- Floor of a six-arm drone's body. It ties arms, legs and payload together. Datum: body centre, x along arm 1.
- Arm blocks: M3 threads at radii 143.5 and 172.5, 12.5 mm either side of six arm lines 60° apart.
- Arms fold down outside the edge. Their inner surface then passes at radius 178.2.
- Legs: 25 mm tubes, splayed 18°, pass through. Their axes meet the underside at x = ±106.5, and their sockets have M3 threads on a 30 mm square there.
- M3 posts: above at (±40, ±71), below at (±49, ±70) and (±49, ±81).
- Side walls: 2 mm thick, 146 from centre, with 10 mm tabs at ±47 along each side.
- Circuit boards on 30.5 and 45 mm squares of M3. Battery and sensor leads pass down.
- Loads: 350 N in plane from each arm in flight, 390 N in plane at each leg in a landing, 98 N hanging below.
- Outdoors. Low weight matters. 300 a year.

Nearly all the load lies in the plate's own plane, so a thin, stiff sheet is enough: 2 mm quasi-isotropic carbon-epoxy, routed to shape. An arm's 350 N over a 42 mm ear, less two screw holes, gives 5 MPa, and about 15 MPa of bearing at its four screws.

The outline is a hexagon, 300 mm across flats, with six ears out to radius 178. A folded arm would clear such an ear by only 0.2 mm. A notch of 15.5 mm radius, centred on the hinge, opens that to about 2 mm.

A leg tube at 18° needs 25 / cos 18° + 2 tan 18° = 26.9 mm through the sheet, so its hole is 28 mm.

The wall slots have 0.25 mm of play. Two 36 x 20 mm slots pass the battery leads, four ovals pass other cables, and two strap slots hold down a power board. Every screw hole is 3.2 mm, so one drill size does them all.

The model, in CadQuery:

```python
"""Bottom plate."""

from math import cos, radians, sin, tan
import cadquery as cq

ARMS = 6
SHEET = 2  # carbon plate
M3_CLEAR = 3.2
BODY_APOTHEM = 150
EAR_END, EAR_W, EAR_R = 178, 42, 5
EAR_NOTCH_R = 15.5  # keeps the bottom plate clear of a folded arm
CHEEK_SCREW_R = (143.5, 172.5)
WALL_APOTHEM = 146
TAB_AT, TAB_W, TAB_PLAY = 47, 10, 0.25
SIDE_SLOT_X, SIDE_SLOT_L, STRAP_SLOT_W = (64, 74, 84), 43, 4.5
OVAL_L, OVAL_W, OVAL_AT = 40, 17, (37, 108)
BOARD_SQUARES = (30.5, 45)  # M3 patterns of autopilots and distribution boards
LEAD_HOLE = (36, 20, 68)  # battery leads pass the bottom plate: length, width, place
DECK_POST_AT = (40, 71)
TRAY_POST_X = 49
TRAY_POST_Y = (70, 81)
PIVOT_R = 191.5
CHEEK_T = 5
CHEEK_GAP = 20
LEG_X = 106.5
LEG_SPLAY = 18
LEG_SQUARE = 30
LEG_HOLE_D = 28
CHEEK_Y = (CHEEK_GAP + CHEEK_T) / 2
SIDES = (-1, 1)


def four(x, y):
    return [(i * x, j * y) for i in SIDES for j in SIDES]


def turned(x, y, angle):
    a = radians(angle)
    return x * cos(a) - y * sin(a), x * sin(a) + y * cos(a)


CHEEK_HOLES = [turned(r, s * CHEEK_Y, 360 / ARMS * k) for k in range(ARMS) for r in CHEEK_SCREW_R for s in SIDES]
LEG_HOLES = [p for s in SIDES for p in four(LEG_X + s * LEG_SQUARE / 2, LEG_SQUARE / 2)]
DECK_HOLES = four(*DECK_POST_AT)
TRAY_POST_HOLES = [p for y in TRAY_POST_Y for p in four(TRAY_POST_X, y)]


def body():
    """The hexagon with its six ears and the slots for the walls' tabs."""
    ears = (
        cq.Workplane("XY")
        .polarArray(EAR_END - EAR_W / 2, 0, 360, ARMS)
        .rect(EAR_W, EAR_W)
        .extrude(SHEET)
        .edges("|Z")
        .fillet(EAR_R)
    )
    hexagon = cq.Workplane("XY").polygon(ARMS, 2 * BODY_APOTHEM / cos(radians(180 / ARMS))).extrude(SHEET)
    outline = hexagon.union(ears)
    for k in range(ARMS):
        angle = 30 + 360 / ARMS * k
        outline = (
            outline.pushPoints([turned(WALL_APOTHEM, s * TAB_AT, angle) for s in SIDES])
            .slot2D(TAB_W + SHEET + 2 * TAB_PLAY, SHEET + TAB_PLAY, angle + 90)
            .cutBlind(SHEET)
        )
    return outline


leg_hole_x = LEG_X - SHEET / 2 * tan(radians(LEG_SPLAY))
boards = [p for square in BOARD_SQUARES for p in four(square / 2, square / 2)]

result = (
    body()
    .polarArray(PIVOT_R, 0, 360, ARMS)
    .circle(EAR_NOTCH_R)
    .cutBlind(SHEET)
    .pushPoints([(s * leg_hole_x, 0) for s in SIDES])
    .circle(LEG_HOLE_D / 2)
    .cutBlind(SHEET)
    # cable openings
    .pushPoints(four(*OVAL_AT))
    .ellipse(OVAL_L / 2, OVAL_W / 2)
    .cutBlind(SHEET)
    .pushPoints([(0, s * LEAD_HOLE[2]) for s in SIDES])
    .slot2D(*LEAD_HOLE[:2])
    .cutBlind(SHEET)
    # a strap for the distribution board
    .pushPoints([(s * SIDE_SLOT_X[0], 0) for s in SIDES])
    .slot2D(SIDE_SLOT_L, STRAP_SLOT_W, 90)
    .cutBlind(SHEET)
    .pushPoints([*CHEEK_HOLES, *LEG_HOLES, *DECK_HOLES, *TRAY_POST_HOLES, *boards])
    .circle(M3_CLEAR / 2)
    .cutBlind(SHEET)
)
```
